Please design the housing for the motor that spins a spray disc under a drone's rotor. It is also the motor's only way to shed heat, into the rotor's wash.

Heights are from the motor's lower face, upward, on one common axis. The motor is 28 mm in diameter and 68 mm long, gives up to 500 W, and is bonded in. A feed piece holds the motor's lower end in a round cup, which is bonded into the housing up to +17 mm and tapers upward from 32 mm to 31.7 mm across; its hose inlet sticks out sideways below −3 mm, and the hose runs up beside the housing, 27 mm from the axis. From above comes a 27 mm tube with a 1.5 mm wall, bonded in, whose end is at +81 mm. The motor's lead runs up inside it. A strap clamp for 37 mm grips the housing at +35 mm.

Rain can run down the tube and must not stand on the motor. In use the axis leans 14° from upright. The hose is 55° round from the low side of the motor's top, one way on the drone's left and the other way on its right. Spray covers the outside. Build rate: 8,000 a year.

Heat decides the material: an aluminium wall carries it from motor to air, which a plastic one would not. The shape is round and open at both ends, so it is die cast in A380 and drawn along its axis.

The barrel is 110 mm long and about 37 mm across, with walls of roughly 2 to 5 mm. Its bore tapers from 31.8 mm at the feed piece to 28 mm at the motor's top. That is the core's draft, and it centres the motor's upper end. Heat-conducting silicone fills the gap, which is up to 1.9 mm wide at the lower end. The motor's temperature at full load is to be tested.

Above, a socket for the tube is bored to 27.2 mm, 30 mm deep, with a chamfered mouth. The tube's end stands on a narrow ledge.

Two 3 mm holes through the wall, 55° to either side of the hose, let the rain out down to the motor's top face. One of them is at the low side on the drone's left and the other on its right, so the same barrel serves both. A single hole behind the hose would leave water up to 14 mm × (1 − cos 55°) × sin 14° = 1.4 mm deep on the motor's edge.

Powder coating protects the casting. The whole bore is masked, as the coat would fill the 0.1 mm gap that the tube's bond needs and the 0.05 mm round the feed piece's upper end, and would hold the motor's top below its seat. The bore keeps the conversion coat that goes under the powder.

CAD program (OpenSCAD, mm):

```openscad
// Atomiser barrel. z points up the common axis; the motor's lower face, from which the brief counts heights, is at z = -263.

$fn = 96;
eps = 0.01;

WEEP_HOLE = 3;
LANCE_TUBE = [27, 1.5];
LANCE_TUBE_Z = [-85, -182];
BARREL_TOP = -152;
BARREL_END = -262;
BARREL_OD = 37;
BARREL_SOCKET = 27.2;
BARREL_LEAD_IN = 0.5;
FEED_TOP = -246;
FEED_D = 32;
ATOMISER_D = 28;
ATOMISER_L = 68;
ATOMISER_Z = -263;

BARREL_DRAIN = ATOMISER_Z + ATOMISER_L + WEEP_HOLE / 2;  // just over the motor
DRAIN_TURNS = [55, -55];  // from the hose, which runs up on the +x side, to the low side on the drone's left and on its right

function unit(v) = v / norm(v);

// Points of an arc that rounds the corner p, clockwise from the side of a to the side of b.
function rounded(a, p, b, radius, steps = 8) =
    let (
        u = unit(a - p),
        v = unit(b - p),
        half = acos(u * v) / 2,
        inward = unit(u + v),
        centre = p + inward * radius / sin(half),
        middle = atan2(-inward[1], -inward[0]),
        sweep = 90 - half
    )
    [for (i = [0 : steps])
        let (angle = middle + sweep * (1 - 2 * i / steps))
        centre + radius * [cos(angle), sin(angle)]];

// The disc motor's heat sink, in the rotor's wash: the motor is bonded into its taper with heat-conducting silicone.
module barrel_casting() {
    r = BARREL_OD / 2;
    tube = LANCE_TUBE[0] / 2;
    top = [tube + 2, BARREL_TOP];
    end = [r + 0.1, BARREL_END];
    rotate_extrude()
        polygon(concat(
            [[tube - 0.2, BARREL_TOP], top],
            rounded(top, [r - 0.6, -196], end, 120),
            [
                end,
                [FEED_D / 2 + 0.25, BARREL_END],
                [FEED_D / 2 - 0.1, FEED_TOP],
                [ATOMISER_D / 2, ATOMISER_Z + ATOMISER_L],
                [tube - 1.1, LANCE_TUBE_Z[1]]
            ]
        ));
}

module socket() {
    translate([0, 0, LANCE_TUBE_Z[1]])
        cylinder(d = BARREL_SOCKET, h = BARREL_TOP - LANCE_TUBE_Z[1] + eps);
    translate([0, 0, BARREL_TOP - BARREL_LEAD_IN])
        cylinder(
            r1 = BARREL_SOCKET / 2,
            r2 = BARREL_SOCKET / 2 + BARREL_LEAD_IN + eps,
            h = BARREL_LEAD_IN + eps
        );
}

module drain() {
    translate([0, 0, BARREL_DRAIN])
        rotate([0, 90, 0])
            cylinder(d = WEEP_HOLE, h = BARREL_OD);
}

difference() {
    barrel_casting();
    socket();
    for (turn = DRAIN_TURNS)
        rotate([0, 0, turn])
            drain();
}
```
